- One half of the handle of a car-charging connector, split along its upright middle plane.
- Datum: centre of the connector's face; z runs back along its axis, y up.
- Nose: neck Ø55 at z 38.5–41.5, flange Ø60.4 to z 44.5 with a 2.7 mm keyway in the flank, cup Ø53.6 to z 57.
- Cores fan out behind it, within Ø37 at z 71.
- The grip's axis starts at y −3.6, z 126.7 and droops 22°. A rubber boot, groove Ø23 × 2.8 mm, closes it 85 mm along. Cable: 17 mm.
- Other half: a lip 1.2 mm high, 1.35–2.4 mm below the outer surface; 2.4 mm pilot holes at y ±25.5, z 63, and ±13.8 mm off the grip's axis, 62 mm along.
- Parked, the underside touches a straight cradle at z 63, y −32.4. Lifting rocks it 8°, to z 55, y −33.
- Loads: 5 kN car wheel; 750 N pull, shared by both halves.
- Connector without cable under 500 g; −25 to 40 °C, rain.
- 20,000 yearly.

A car wheel sets the strength and 500 g sets the mass, so the shell is a 2.5 mm skin stiffened by eight half-ring frames instead of a solid filling. I estimate 95 MPa of 110 in the frames at 5 kN, a thin margin to be tested. Glass-filled polyamide gives that strength, and injection moulding forms skin, frames and bosses together.

The frames' bores shrink from 39 to 21 mm, following the cores as they gather into the cable. Two further ribs, bored 15.6 mm, bite 0.7 mm into the jacket on this side.

A front collar reaches 2.5 mm over the nose's flange. Its half of the pull shears it at 375 / (π × 30.5 × 2.2) = 1.8 MPa. A 2.5 mm key stops the nose turning.

The underside curves at 57 mm radius from head to grip, so it rocks smoothly on the cradle. The grip is 40 mm thick.

A 1.4 mm deep rebate takes the other half's lip. Four screw wells open sideways, which avoids feather edges where they meet the curved skin.

The model, in FreeCAD:

```python
"""Right shell."""

import FreeCAD as App
import Part
from FreeCAD import Vector
from math import asin, cos, radians, sin, tan

WALL = 3
CLEAR_D = 3.4
CABLE_GRIP_D = 15.6
WELL_DEPTH = 35.5
NOSE_L = WELL_DEPTH + WALL
NECK_R, KEY_W, FLANGE_Z, NOSE_END = 27.5, 2.5, NOSE_L + WALL, NOSE_L + 2 * WALL
CUP_R = NECK_R - WALL
HEAD_R, GRIP_R, SHELL_T, BELLY_Z, BEND_Z, BEND_R, BEND, GRIP_L = 33, 20, 2.5, 55, 108, 50, 22, 85
GRIP = App.Placement(Vector(0, 0, BEND_Z), App.Rotation(Vector(1, 0, 0), BEND), Vector(0, -BEND_R, 0))
SHELL_SCREWS = [
    at * App.Placement(Vector(), App.Rotation(Vector(0, 1, 0), 90) * App.Rotation(Vector(0, 0, 1), 90 * s))
    for s in (-1, 1)
    for at in (
        App.Placement(Vector(0, s * 25.5, 63), App.Rotation()),
        GRIP * App.Placement(Vector(0, s * 13.8, 62), App.Rotation()),
    )
]  # X points to the near wall
SHELL_Z, SHELL_SEAT, SHELL_BOSS_R, GRIP_RIBS = NOSE_L + 0.2, 3.5, 4.7, (53, 71)
SHELL_SILLS = (11, 7) * 2
HEAD_FRAMES, GRIP_FRAMES, FRAME_R = {71: 19.5, 83: 15.5, 95: 12, 106: 10.5}, range(-3, 50, 14), 10.5  # z and bore; they bear a car's wheel
BOOT_R = 11.5


def placed(shape, place):
    """A copy of the shape, moved to the placement."""
    return shape.transformed(place.toMatrix())


def turned(*profile, arc=360):
    """A solid of revolution about Z from (radius, z) corners; half a turn lies toward +X."""
    points = [Vector(0, r, z) for r, z in profile]
    face = Part.Face(Part.makePolygon(points + points[:1]))
    return face.revolve(Vector(0, 0, 0), Vector(0, 0, -1), arc)


def handle_body(wall=0):
    """The +X half of the handle, or of what lies a wall's thickness inside it."""
    head, grip, front, tail = HEAD_R - wall, GRIP_R - wall, NOSE_L + 1.2 * wall, GRIP_L - wall
    corners = [
        Vector(0, grip, BEND_Z),
        Vector(0, 0, BEND_Z),
        Vector(0, 0, front - 2),
        Vector(0, head, front - wall / 15),
        Vector(0, head, BELLY_Z),
    ]
    edges = [Part.LineSegment(a, b).toShape() for a, b in zip(corners, corners[1:])]

    # two equal arcs, parallel to the z axis at their outer ends, meet at the waist
    waist = Vector(0, (head + grip) / 2, (BELLY_Z + BEND_Z) / 2)
    dr, dz = head - waist.y, waist.z - BELLY_Z
    radius = (dr ** 2 + dz ** 2) / (2 * dr)
    half = asin(dz / radius) / 2
    belly = Vector(0, head - radius * (1 - cos(half)), BELLY_Z + radius * sin(half))
    throat = waist * 2 - belly
    edges.append(Part.Arc(corners[-1], belly, waist).toShape())
    edges.append(Part.Arc(waist, throat, corners[0]).toShape())

    body = Part.Face(Part.Wire(edges)).revolve(Vector(0, 0, 0), Vector(0, 0, -1), 180)
    top = max(body.Faces, key=lambda f: f.CenterOfMass.z)
    bend = top.revolve(Vector(0, -BEND_R, BEND_Z), Vector(1, 0, 0), BEND)
    straight = turned((0, 0), (grip, 0), (grip, tail - 3), (grip - 2, tail - 0.5), (0, tail + 0.9), arc=180)
    return body.multiFuse([bend, placed(straight, GRIP)]).removeSplitter()


def seam_lip(inner, outer, height):
    """A strip along the handle's seam between two depths in its wall."""
    lip = handle_body(outer).cut(handle_body(inner))
    seam = [f for f in lip.Faces if f.BoundBox.XMax < 0.01]
    strips = [f.translated(Vector(-height, 0, 0)).extrude(Vector(2 * height, 0, 0)) for f in seam]
    return Part.makeCompound(strips)


def lug(r, z):
    """A drafted round about a handle screw, drawn out sideways through the wall."""
    wires = []
    for w, h in ((r, z), (r + HEAD_R * tan(radians(0.7)), z + HEAD_R)):
        a, b = Vector(0, w, h), Vector(0, -w, h)
        c, d = Vector(GRIP_R, -w, h), Vector(GRIP_R, w, h)
        wires.append(Part.Wire([
            Part.Arc(a, Vector(-w, 0, h), b).toShape(),
            Part.LineSegment(b, c).toShape(),
            Part.Arc(c, Vector(GRIP_R + w, 0, h), d).toShape(),
            Part.LineSegment(d, a).toShape(),
        ]))
    return Part.makeLoft(wires, True, True)


def ring(bore, wall, z):
    return turned((bore, z), (wall, z - 0.45), (wall, z + 1.85), (bore, z + 1.4), arc=180)


boss = lug(SHELL_BOSS_R, 0)
fittings = [ring(bore, bore + 12, z) for z, bore in HEAD_FRAMES.items()]
fittings += [placed(ring(FRAME_R, GRIP_R, z), GRIP) for z in GRIP_FRAMES]
fittings.append(ring(CUP_R + 2.6, HEAD_R - 1, NOSE_END + 0.4))  # backs the nose's flange
fittings += [placed(ring(CABLE_GRIP_D / 2, GRIP_R - 1, z), GRIP) for z in GRIP_RIBS]  # grip the cable's jacket
fittings.append(Part.makeBox(4, KEY_W, WALL + 2, Vector(NECK_R + 0.2, -KEY_W / 2, FLANGE_Z - 1)))  # key
fittings += [placed(boss, place) for place in SHELL_SCREWS]
fittings = fittings[0].multiFuse(fittings[1:]).removeSplitter()
fittings = fittings.common(handle_body(1.5))

shell = handle_body().cut(handle_body(SHELL_T))
shell = shell.fuse(fittings).removeSplitter()

front = Part.makeBox(100, 100, 10, Vector(-50, -50, -10))
shell = shell.cut(placed(front, App.Placement(Vector(0, 0, SHELL_Z), App.Rotation(Vector(0, 1, 0), -0.7))))  # drafted front face
shell = shell.cut(seam_lip(SHELL_T + 0.15, 1.2, 1.4))
shell = shell.cut(Part.makeCylinder(NECK_R + 0.2, 2 * WALL + 1, Vector(0, 0, NOSE_L - WALL - 0.5)))
shell = shell.cut(placed(Part.makeCylinder(BOOT_R - 0.4, 8, Vector(0, 0, GRIP_L - 4)), GRIP))

for place, sill in zip(SHELL_SCREWS, SHELL_SILLS):
    # above its sill each well is open to the side, so that it leaves no feather edge
    well = turned((0, 0), (CLEAR_D / 2 + 0.05, 0), (CLEAR_D / 2, SHELL_SEAT), (3.1, SHELL_SEAT), (3.2, sill), (0, sill))
    shell = shell.cut(placed(well, place))
    shell = shell.cut(placed(lug(3.5, sill), place))

result = shell.removeSplitter()
Part.show(result)
```
